- Joins a servo motor to a strain wave unit and fixes both to a robot's elbow. Grease on the unit's side must not reach the motor.
- Datum: the elbow's machined face and the drive's axis; plus is into the elbow.
- Elbow: a 92 mm H7 bore, and M5 threads at radius 55 mm at ±60° and ±105°. A wall stands 47.5 mm from the axis at 180°.
- Unit: the rear of its 90 mm flange must lie at +10 mm. Behind it is a spigot 70 mm across and 6 long; its twelve M3 screws are on an 84 mm circle.
- Motor: its face must lie at −12 mm, since the unit's hub stops on its shaft. Pilot 50 × 3 mm, four M4 screws on a 70 mm circle.
- The hub has a 25 mm land for a 25 × 35 × 7 lip seal.
- Torque: 55 N m peak. It leaves the unit by a spur pinion of 81 mm pitch diameter, which is pushed sideways with 55 / (0.0405 × cos 20°) = 1,445 N.
- Quantity: 1,000 a year.

Three pilots have to share one axis, and the lengths are set: 22 mm from motor face to unit. One piece of 6061 plate, milled from both sides in two set-ups, does it.

A 12 mm flange lies on the elbow, and a 91.96 mm spigot reaches 10 mm into its bore. The front has a 70 mm recess, 7 deep, for the unit. The rear has the 50 mm motor pilot and, below it, the seal's 35 mm seat. A 4 mm web with a 30 mm hole is left between seal and recess.

The motor's threads are 10.5 mm deep and their drill points stop 1.8 mm short of the recess, so grease finds no way through them. The joint with the elbow has no O-ring, and beside the wall the flange overlaps the bore by only 0.5 mm, which the bore's lead-in takes up. So the spigot goes in with sealant all round.

The body's radius is 46.5 mm, which clears the wall by 1 mm. Four ears of 7 mm radius reach out only where the M5 screws are. At 55 N m each of those carries 55 / (4 × 0.055) = 250 N, and the pinion's push adds up to 1,445 / 4 = 361 N: about 610 N on the worst one. Tightened to 7 kN, each holds 0.15 × 7,000 = 1,050 N by its grip.

The part in build123d (millimetres):

```python
"""J4 motor plate. z runs along the drive's axis into the elbow, whose machined face lies at z = 166."""

import math
from typing import NamedTuple
from build123d import *

RISE = 200  # height of the drive's axis above the elbow's own joint
TIGHT = 0.008  # a k5 shaft in its bearing


def polar(radius, angle, about=(0, 0)):
    return about[0] + radius * math.cos(math.radians(angle)), about[1] + radius * math.sin(math.radians(angle))


def circle_of(count, diameter, start=0, about=(0, 0)):
    return [polar(diameter / 2, start + 360 * k / count, about) for k in range(count)]


def pad(x0, x1, y0, y1, r):
    """The four corner circles of a rounded rectangle."""
    return [(x1 - r, y1 - r, r), (x0 + r, y1 - r, r), (x0 + r, y0 + r, r), (x1 - r, y0 + r, r)]


def tangents(circles, grow=0):
    """Where a band round circles (x, y, r) meets and leaves each one, anticlockwise; a negative r is a hollow."""
    normals = []
    for (x0, y0, r0), (x1, y1, r1) in zip(circles, circles[1:] + circles[:1]):
        normals.append(math.degrees(math.atan2(y1 - y0, x1 - x0) - math.acos((r0 - r1) / math.hypot(x1 - x0, y1 - y0))))
    arcs = []
    for (x, y, r), into, out in zip(circles, normals[-1:] + normals, normals):
        sweep = (out - into) % 360 - 360 * (r < 0)
        arcs.append([polar(r + grow, into + sweep * part, (x, y)) for part in (0, 0.5, 1)])
    return arcs


def band(circles, grow=0):
    """The face inside a band of straights and arcs round circles, grown by so much."""
    if len(circles) == 1:
        return Face(Wire.make_circle(circles[0][2] + grow, Plane(circles[0][:2])))
    arcs, edges = tangents(circles, grow), []
    for arc, following in zip(arcs, arcs[1:] + arcs[:1]):
        edges += [Edge.make_three_point_arc(*arc), Edge.make_line(arc[2], following[0])]
    return Face(Wire(edges))


def prism(circles, plane, start, end, grow=0, draft=0, edge=0):
    """A band raised from start to end along the plane's normal, narrowing by the draft, its far edge rounded."""
    with BuildPart() as body:
        outline = band(circles, grow)
        extrude(outline, abs(end - start), taper=draft)
        if edge:
            fillet(body.faces().sort_by(Axis.Z)[-1].edges(), edge)
    solid = body.part.solid() if end > start else body.part.solid().mirror(Plane.XY)
    return solid.moved(plane.offset(start).location)


def slab(circles, axis, start, end, **how):
    """A prism between two coordinates on the x, y or z axis."""
    way = -1 if axis == "y" else 1
    return prism(circles, {"x": Plane.YZ, "y": Plane.XZ, "z": Plane.XY}[axis], way * start, way * end, **how)


def block(x0, x1, y0, y1, z0, z1):
    return Solid.make_box(x1 - x0, y1 - y0, z1 - z0, Plane((x0, y0, z0)))


def spot(facing, at, point=(0, 0)):
    """The point in space that lies at so much along the axis of facing, such as "-y"."""
    u, v = point
    return {"x": (at, u, v), "y": (u, at, v), "z": (u, v, at)}[facing[1]]


def stand(facing, at, point=(0, 0), spin=0):
    """The place of a piece whose own z looks that way."""
    way = spot(facing, int(facing[0] + "1"))
    return Plane(spot(facing, at, point), x_dir=(0, 1, 0) if facing[1] == "x" else (1, 0, 0), z_dir=way).location * Rot(0, 0, spin)


PITCH = {3: 0.5, 4: 0.7, 5: 0.8, 6: 1, 8: 1.25, 10: 1.5, 12: 1.75, 14: 2}
TAP_DRILL = {3: 2.5, 4: 3.3, 5: 4.2, 6: 5, 8: 6.8, 10: 8.5, 12: 10.2, 14: 12}
CLEAR = {3: 3.4, 4: 4.5, 5: 5.5, 6: 6.6, 8: 9, 10: 11, 14: 15.5}
DRILL_POINT = math.tan(math.radians(20))  # height of a 140 degree point, by its radius
LEAD_IN = 0.5
LIP_SLOPE = math.tan(math.radians(25))  # of the cone on which a shaft enters a lip seal (DIN 3760)
RING_LEAD, RING_ANGLE = 2.5, 20  # length and angle of the cone by which an O-ring enters its bore (ISO 3601-2)


class Holes(NamedTuple):
    """Like holes whose mouths lie at so much along an axis and look one way."""

    facing: str
    at: float
    points: list
    d: float
    depth: float
    kind: str = "drilled"  # or tapped, reamed, sunk (flat-bottomed)
    through: bool = False
    frame: Location = Location()  # for holes that lie aslant

    @property
    def drilled_depth(self):
        return self.depth + (3 * PITCH[self.d] if self.kind == "tapped" and not self.through else 0)

    def section(self):
        core = (TAP_DRILL[self.d] if self.kind == "tapped" and not self.through else self.d) / 2
        point = 0 if self.through or self.kind == "sunk" else core * DRILL_POINT
        points = [(0, 0), (self.d / 2, 0), (self.d / 2, -self.depth), (core, -self.depth), (core, -self.drilled_depth), (0, -self.drilled_depth - point)]
        return list(dict.fromkeys(points))


class Bore(NamedTuple):
    """A flat-bottomed bore; a seat is finished to H7 and has a lead-in, a long one if an O-ring goes in."""

    facing: str
    at: float
    centre: tuple
    d: float
    depth: float
    seat: bool = False
    ring: bool = False
    frame = Location()

    @property
    def points(self):
        return [self.centre]

    @property
    def floor(self):
        return self.at - self.depth * int(self.facing[0] + "1")

    def section(self):
        wider, length = (RING_LEAD * math.tan(math.radians(RING_ANGLE)), RING_LEAD) if self.ring else (LEAD_IN, LEAD_IN)
        mouth = [(self.d / 2 + wider, 0), (self.d / 2, -length)] if self.seat else [(self.d / 2, 0)]
        return [(0, 0), *mouth, (self.d / 2, -self.depth), (0, -self.depth)]


def tapped(facing, at, points, size, depth, through=False):
    return Holes(facing, at, points, size, depth, "tapped", through)


def passing(facing, at, points, size, depth):
    """Clearance holes for screws of that size."""
    return Holes(facing, at, points, CLEAR[size], depth, "drilled", True)


def spun(section):
    """The solid of a section (radius, z) about z."""
    return Solid.revolve(Face(Wire.make_polygon([(r, 0, z) for r, z in section])), 360, Axis.Z)


def cut(*features):
    """Takes holes and bores out of the part that is being built."""
    for feature in features:
        tool = spun(feature.section())
        add([tool.moved(feature.frame * stand(feature.facing, feature.at, point)) for point in feature.points], mode=Mode.SUBTRACT)


class Turned(NamedTuple):
    """A round piece from z = start up: the steps (diameter, z of its top) of its outside and of its bore."""

    start: float
    outside: list
    inside: list = []
    edge: float = LEAD_IN
    cones: tuple = (0, 0)  # what a seal's lead-in takes off the diameter of its lower and of its upper end

    def flank(self, steps, way):
        """Points (radius, z) up one flank, with every outer corner chamfered; way is 1 outside and -1 in the bore."""
        points, z = [], self.start
        for k, (d, top) in enumerate(steps):
            r = d / 2
            for end, other, turn in ((z, k - 1, 1), (top, k + 1, -1)):
                drop = (d - steps[other][0]) * way / 2 if 0 <= other < len(steps) else 99
                edge = min(self.edge, drop / 2, (top - z) / 3)
                cone = self.cones[turn < 0] / 2 if drop == 99 else 0
                if cone and way < 0:  # the rim between cone and bore may be narrow
                    edge = min(edge, 0.4 * (self.outside[min(turn, 0)][0] / 2 - cone - r))
                if cone and way > 0:
                    points += [(r - cone, end), (r, end + turn * cone / LIP_SLOPE)][::turn]
                elif drop > TIGHT:
                    points += [(r - way * edge, end), (r, end + turn * edge)][::turn]
                else:  # an inner corner, or the ramp onto a bearing's seat
                    points.append((r, end + turn * self.edge * (drop > 0)))
            z = top
        return points

    def section(self):
        bore = self.flank(self.inside, -1)[::-1] if self.inside else [(0, self.outside[-1][1]), (0, self.start)]
        return self.flank(self.outside, 1) + bore


def turn(piece):
    """Adds a turned body to the part that is being built."""
    revolve(Face(Wire.make_polygon([(r, 0, z) for r, z in piece.section()])), Axis.Z)


class Teeth(NamedTuple):
    module: float
    count: int
    start: float
    end: float
    backlash: float = 0.06

    @property
    def tip_d(self):
        return self.module * (self.count + 2)


class Motor(NamedTuple):
    """A servo motor with brake and encoder: z = 0 on its flange, the shaft toward +z, the plugs toward +x or on its rear."""

    frame: float
    length: float
    cap: float
    pilot_d: float
    pilot_h: float
    screw: int
    circle: float
    flange_t: float
    shaft_d: float
    shaft_l: float
    key_w: float  # none: the shaft has a flat
    plug: float
    stub: float  # how far the plugs stand out
    rear: bool = False

    def points(self, about=(0, 0)):
        return circle_of(4, self.circle, 45, about)

    def outline(self):
        return pad(-self.frame / 2, self.frame / 2, -self.frame / 2, self.frame / 2, self.frame * 0.15)

    def key(self, play=0, start=None):
        half = self.key_w / 2 + play
        return block(
            0, self.shaft_d / 2 + 0.4 * self.key_w + 10 * play, -half, half, self.pilot_h + 4 if start is None else start,
            self.shaft_l - (2 if start is None else 0),
        )

    def socket(self, k, out=0):
        """The mouth of the power plug (0) or the encoder plug (1), or a point so far outside it."""
        if self.rear:
            return 0, self.plug * (1 - 2 * k), -self.length - self.cap - self.stub - out
        return self.frame / 2 + self.stub + out, 0, self.plug * (2.2 - 1.5 * k) - self.length

    @property
    def end_hole(self):
        return tapped("+z", self.shaft_l, [(0, 0)], *((6, 16) if self.shaft_d > 15 else (5, 12)))


MOTOR_60 = Motor(60, 84, 16, 50, 3, 4, 70, 7, 14, 30, 5, 12, 12)
WAVE_FLANGE = 14
WAVE_OUTPUT_D = 70
WAVE_CASE_POINTS = circle_of(12, 84, 15)
SEAL_25 = (25, 35, 7)
J4_WHEEL, J4_PINION = Teeth(1.5, 80, 204, 220), Teeth(1.5, 54, 204, 214)
J4_OFFSET = J4_WHEEL.module * (J4_WHEEL.count + J4_PINION.count) / 2
J4_DRIVE = (J4_OFFSET, RISE)
LOBE_REAR = 166
J4_WAVE = 190
J4_MOTOR = 154
J4_EARS = [polar(55, a) for a in (60, 105, -105, -60)]
ELBOW_DRIVE_SEAT = Bore("-x", LOBE_REAR, J4_DRIVE, 92, 28, True)
J4_PLATE_FRONT = J4_WAVE - WAVE_FLANGE
J4_PLATE_OUTLINE = [(0, 0, 46.5), (*J4_EARS[0], 7), (*J4_EARS[1], 7), (0, 0, 46.5), (*J4_EARS[2], 7), (*J4_EARS[3], 7)]
J4_PLATE_SPIGOT = ELBOW_DRIVE_SEAT.d - 0.04
J4_PLATE_RECESS = Bore("+z", J4_PLATE_FRONT, (0, 0), WAVE_OUTPUT_D, 7, True)
J4_PLATE_THROAT = Bore("+z", J4_PLATE_RECESS.floor, (0, 0), SEAL_25[0] + 5, 12)
J4_PLATE_PILOT = Bore("-z", J4_MOTOR, (0, 0), MOTOR_60.pilot_d, 4, True)
J4_PLATE_SEAL = Bore("-z", J4_PLATE_PILOT.floor, (0, 0), SEAL_25[1], SEAL_25[2], True)  # keeps the grease from the motor's brake and encoder
J4_PLATE_WAVE_HOLES = tapped("+z", J4_PLATE_FRONT, WAVE_CASE_POINTS, 3, 8)
J4_PLATE_MOTOR_HOLES = tapped("-z", J4_MOTOR, MOTOR_60.points(), 4, 10.5)
J4_PLATE_EAR_HOLES = passing("-z", J4_MOTOR, J4_EARS, 5, LOBE_REAR - J4_MOTOR)

with BuildPart() as plate:
    add(slab(J4_PLATE_OUTLINE, "z", J4_MOTOR, LOBE_REAR))
    turn(Turned(LOBE_REAR - 2, [(J4_PLATE_SPIGOT, J4_PLATE_FRONT)]))
    cut(J4_PLATE_RECESS, J4_PLATE_THROAT, J4_PLATE_PILOT, J4_PLATE_SEAL, J4_PLATE_WAVE_HOLES, J4_PLATE_MOTOR_HOLES, J4_PLATE_EAR_HOLES)

result = plate.part
```
